- Needed: 5 million a year, for a single-use 10 mL dispenser tip. It draws liquid in, pushes it out, and is the only seal. No lubricant.
- Datum: the barrel's inner floor, which stops it.
- Barrel, PP: parallel bore 15.96 mm up to 66.5 mm; gutter at the wall's foot, 0.5 wide, 0.6 deep; nozzle bore 3.3 mm at the floor, 1.7 mm at 42.5 below. The empty nozzle holds 0.22 mL; at most 0.25 mL may remain.
- A sleeve, 14.8 mm inside, surrounds it from 76 to 82 mm.
- Carrier: head end at 96 mm; neck 5; 7 mm collars, 1.5 thick, from 83.5, 86.9 and 90.4; cross boss 2.6 x 6.6 at 89.4; 7 mm end collar, 1 thick, on a 1.1 mm cone.
- Stroke 56.3 mm; push 60 N; sliding 2 to 10 N; 1 bar.
- Water, ethanol, 15 to 40 °C; radiation or gas sterilising.

Sealing without oil calls for a springy lip in a plastic softer than PP, so the piston is one HDPE moulding. The lip is 16.15 mm across, 0.19 mm over the bore, on a 0.65 mm web that lets it give. One unsplit mould ring forms it, so no seam crosses the seal; two slides form ribs and collars.

The lip's end dips 0.5 mm into the gutter, and the plate lands first. Four channels in the plate's face keep the lip's groove open to the nozzle. A displacer 17 mm long, 0.4 mm clear of the nozzle's wall, takes up about as much as groove, gutter and channels hold, so about 0.22 mL stays.

Four ribs and a disc, 14.6 mm across, pass the sleeve and carry 60 N with little plastic. The ribs draw in to 12 mm at the plate, which leaves the web free. A 3 mm hole cores the head, so the neck's wall is about 1 mm and carries about 5 MPa.

The model, in build123d:

```python
"""Piston, drawn along z in its home position, head up. z = 0 is the nozzle's outlet; the brief's datum, the barrel's inner floor, is at z = 46.5."""

from math import radians, tan
from build123d import *

DRAFT, EDGE_R, SMALL_R, FINE_R = 1, 0.5, 0.3, 0.2
SLOPE = tan(radians(DRAFT))
END_L = 4
NOZZLE_BORE = 1.7
THROAT_D = 3.3
FLOOR_Z = 46.5  # inner face of the shoulder, which stops the piston and carries the nozzle
DISPLACER_L, DISPLACER_GAP = 17, 0.4  # cuts the nozzle's dead volume and carries the melt to the plate
PLATE_D, PLATE_T, FACE_RISE = 15.7, 1.5, 0.1
DRAIN_W, DRAIN_H = 0.8, 0.3  # channels under the ribs keep the lip's groove open to the nozzle
LIP_D, LIP_T = 16.15, 0.25  # free size; it springs in by 0.19 and seals on the bore
LIP_DROP, LIP_LEAD, LIP_LAND = 0.5, 0.1, 0.05  # the lead-in keeps the seam on the lip's end off the bore
LIP_GROOVE_D, LIP_GROOVE_W, LIP_GROOVE_H = 14.5, 1, 0.85  # leaves the web on which the lip springs
ROD_D = 14.6  # ribs and upper disc pass through the dispenser's centring sleeve
RIBS, RIB_T, RIB_FOOT_D, RIB_FOOT_H = 4, 1.2, 12, 3  # the ribs draw in at the plate and leave the lip free
DISC_Z, DISC_T = 125.5, 1.2  # upper disc
TIP_Z = FLOOR_Z - DISPLACER_L
LIP_Z = FLOOR_Z - LIP_DROP
CREST_Z = LIP_Z + LIP_LEAD
BACK_Z = FLOOR_Z + PLATE_T
LENGTH, NECK_D, COLLAR_D, COLLAR_T = 142.5, 5, 7, 1.5
COLLAR_ZS = (130, 133.4, 136.9)
TOP_COLLAR_T, TOP_CONE_H = 1, 1.1
BOSS_D, BOSS_L = 2.6, 6.6  # bridges the two middle collars
HOLLOW_D, HOLLOW_L = 3, 15.5  # cores the head out from its end


def nozzle_bore(z):
    """Inside radius of the nozzle's long cone at height z."""
    return (NOZZLE_BORE + (THROAT_D - NOZZLE_BORE) * (z - END_L) / (FLOOR_Z - END_L)) / 2


def corners(sketch, *points):
    return [sketch.vertices().sort_by_distance((*point, 0))[0] for point in points]


tip, root = [(nozzle_bore(z) - DISPLACER_GAP, z) for z in (TIP_Z, FLOOR_Z)]
groove_r, groove_z = LIP_GROOVE_D / 2, FLOOR_Z + LIP_GROOVE_H
groove = [(groove_r - LIP_GROOVE_W, groove_z), (groove_r, groove_z)]
rim, neck = (ROD_D / 2, DISC_Z + DISC_T), (NECK_D / 2, DISC_Z + DISC_T + FACE_RISE)
hollow = (HOLLOW_D / 2 - HOLLOW_L * SLOPE, LENGTH - HOLLOW_L)

# the cross of ribs, drawn in at its foot
with BuildPart() as ribs:
    with BuildSketch(Plane.XY.offset(BACK_Z)) as cross:
        with PolarLocations(0, RIBS):
            Trapezoid(RIB_T, ROD_D / 2, 90 - DRAFT, align=(Align.CENTER, Align.MIN))
        fillet(cross.vertices(), SMALL_R)
    extrude(amount=DISC_Z - BACK_Z)
    with BuildSketch(Plane.XZ):
        Polygon((RIB_FOOT_D / 2, BACK_Z), (PLATE_D / 2, BACK_Z), (PLATE_D / 2, BACK_Z + RIB_FOOT_H), align=None)
    revolve(axis=Axis.Z, mode=Mode.SUBTRACT)

with BuildPart() as piston:
    # displacer, and the plate with its flared lip
    with BuildSketch(Plane.XZ) as plate:
        Polygon((0, TIP_Z), tip, root, (groove_r - LIP_GROOVE_W - FINE_R, FLOOR_Z), *groove,
                (LIP_D / 2 - LIP_T, LIP_Z), (LIP_D / 2 - LIP_LEAD, LIP_Z),
                (LIP_D / 2, CREST_Z), (LIP_D / 2, CREST_Z + LIP_LAND),
                (PLATE_D / 2, BACK_Z), (0, BACK_Z + FACE_RISE), align=None)
        fillet(corners(plate, root), EDGE_R)
        fillet(corners(plate, *groove), SMALL_R)
        fillet(corners(plate, tip), FINE_R)
    revolve(axis=Axis.Z)
    # drain channels
    with BuildSketch(Plane.XY.offset(FLOOR_Z)):
        with PolarLocations((THROAT_D / 2 + groove_r) / 2, RIBS):
            SlotOverall(groove_r - THROAT_D / 2 - FINE_R, DRAIN_W)
    extrude(amount=DRAIN_H, mode=Mode.SUBTRACT)
    # rod
    add(ribs.part)
    # upper disc, and the head with its collars
    with BuildSketch(Plane.XZ) as head:
        Polygon((0, DISC_Z - FACE_RISE), (ROD_D / 2, DISC_Z), rim, neck,
                (NECK_D / 2, LENGTH - TOP_COLLAR_T - TOP_CONE_H), (COLLAR_D / 2, LENGTH - TOP_COLLAR_T),
                (COLLAR_D / 2, LENGTH), (0, LENGTH), align=None)
        with Locations(*[((NECK_D + COLLAR_D) / 4, z + COLLAR_T / 2) for z in COLLAR_ZS]):
            Trapezoid(COLLAR_T, (COLLAR_D - NECK_D) / 2, 90 - DRAFT, rotation=-90)
        fillet(head.vertices().filter_by_position(Axis.X, COLLAR_D / 2 - SMALL_R, COLLAR_D / 2 + SMALL_R), SMALL_R)
        fillet(corners(head, rim, neck), EDGE_R)
    revolve(axis=Axis.Z)
    # cross boss
    with BuildSketch(Plane.YZ):
        with Locations((0, (COLLAR_ZS[1] + COLLAR_T + COLLAR_ZS[2]) / 2)):
            Circle(BOSS_D / 2)
    extrude(amount=BOSS_L / 2, both=True)
    # the head's hollow
    with BuildSketch(Plane.XZ) as hole:
        Polygon((0, LENGTH), (0, LENGTH - HOLLOW_L), hollow, (HOLLOW_D / 2, LENGTH), align=None)
        fillet(corners(hole, hollow), EDGE_R)
    revolve(axis=Axis.Z, mode=Mode.SUBTRACT)

result = piston.part
```
